Design the bright, metal-looking accent on top of a small robot vacuum. It does nothing but must not turn or work loose when the robot is picked up by it. It stands in a round recess 40 mm across. Measured from the recess floor at its centre, a 5.2 mm socket goes down 1.5 mm, and a 2.3 × 6 mm tapping screw comes up through 1.2 mm of panel below it. Four slots of 3.76 × 1.26 mm, long side radial, lie at 45° to the axes on a 14.7 mm radius and go right through the panel. To pass under furniture the robot may be 54 mm high; the recess floor lies 48.2 mm up, which leaves 5.8 mm above it for the accent. The yearly need is 200,000.

ABS takes chrome plating well, so the knob is moulded in it and then plated. It is a hollow cap with 1.2 mm walls, 5.8 mm high and 35 mm across at the foot, which leaves 2.5 mm of the recess showing all round.

A central boss reaches 1.5 mm below the foot into the socket. The screw has 6 − 1.2 = 4.8 mm of thread in it, and its pilot hole stops under the 1.2 mm crown.

One screw alone would let the cap turn. Four ribs, 3.6 × 1.1 mm, run down from the crown and 1.4 mm past the foot into the slots. Their draft thins them to about 3.5 × 1.0 mm there, and the 0.13 to 0.14 mm of play on each side leaves room for the plating. The gate is at the foot, where its mark lies on the recess floor.

The model, in build123d:

```python
"""Knob."""

from math import radians, tan
from build123d import *

DRAFT = 0.6
THIN = 1.2
THIN_BLEND = THIN / 2
RIB_BLEND = 0.4
CUT = Mode.SUBTRACT
SCREW_D = 2.3
PILOT_D = 1.9
BOSS_D = 5
HEIGHT = 54
TOP_Z = 48.7
KNOB_D = 33
RING_DEPTH = 0.5
KNOB_SEAT_Z, KNOB_KEY, KNOB_KEYS = 46.7, (3.6, 1.1), 4


def lean(height, angle=DRAFT):
    return abs(height) * tan(radians(angle))


def outline(corners, plane=Plane.XY):
    """A polygon; a corner's third number is its radius."""
    with BuildSketch() as sketch:
        turn = sum(a[0] * b[1] - a[1] * b[0] for a, b in zip(corners, [*corners[1:], corners[0]]))
        Polygon(*[c[:2] for c in corners][:: 1 if turn > 0 else -1], align=None)
        for x, y, radius in (c for c in corners if len(c) == 3):
            fillet(sketch.vertices().sort_by_distance((x, y, 0))[0], radius)
    return plane * sketch.sketch


def prism(sketch, start, end, angle=DRAFT, mode=Mode.ADD):
    """The sketch drawn from one height to another, narrowing by the draft angle."""
    root = Plane((0, 0, start), z_dir=(0, 0, end - start))
    with BuildPart() as drawn:
        extrude(Pos(0, 0, start) * sketch, abs(end - start), dir=root.z_dir)
        if angle:
            draft(drawn.faces() - drawn.faces().filter_by(Plane.XY), root, angle)
    return add(drawn.part, mode=mode)


def turned(profile, spots=((0, 0),), mode=Mode.ADD):
    """A profile of (radius, height) turned about an upright axis at each spot."""
    with BuildPart() as body:
        revolve(outline(profile, Plane.XZ), Axis.Z)
    return add([Pos(x, y) * body.part for x, y in spots], mode=mode)


def posts(spots, diameter, start, end, angle=DRAFT, mode=Mode.ADD):
    """Round bosses that have the diameter at their end, and grow toward their start."""
    return turned([(0, start), (diameter / 2 + lean(end - start, angle), start), (diameter / 2, end), (0, end)], spots, mode)


def pilots(spots, mouth, floor):
    """Cored holes for tapping screws, with a lead-in."""
    way = 1 if floor > mouth else -1
    turned([(0, mouth), (SCREW_D / 2 + 0.05, mouth), (PILOT_D / 2, mouth + way * 0.5), (PILOT_D / 2 - lean(floor - mouth, 0.55), floor), (0, floor)], spots, CUT)


def knob_keys(grow=0):
    with BuildSketch() as keys, PolarLocations((KNOB_D - KNOB_KEY[0]) / 2, KNOB_KEYS, 45):
        Rectangle(KNOB_KEY[0] + 2 * grow, KNOB_KEY[1] + 2 * grow)
    return keys.sketch


radius, high, sunk = KNOB_D / 2, HEIGHT - TOP_Z + RING_DEPTH, KNOB_SEAT_Z - TOP_Z + RING_DEPTH
with BuildPart() as knob:
    turned([(0, 0), (radius + 1, 0), (radius + 0.2, high - 0.5), (radius - 0.3, high), (0, high)])
    turned([(BOSS_D / 2, 0), (radius + 1 - THIN, 0), (radius + 0.3 - THIN, high - THIN, THIN_BLEND), (BOSS_D / 2 + 0.1, high - THIN, RIB_BLEND)], mode=CUT)
    posts([(0, 0)], BOSS_D - 0.05, 0, sunk, 1)
    pilots([(0, 0)], sunk, high - THIN)
    for key in knob_keys().faces():  # keep it from turning on its screw
        prism(key, high - THIN, sunk + 0.1)

result = knob.part
```
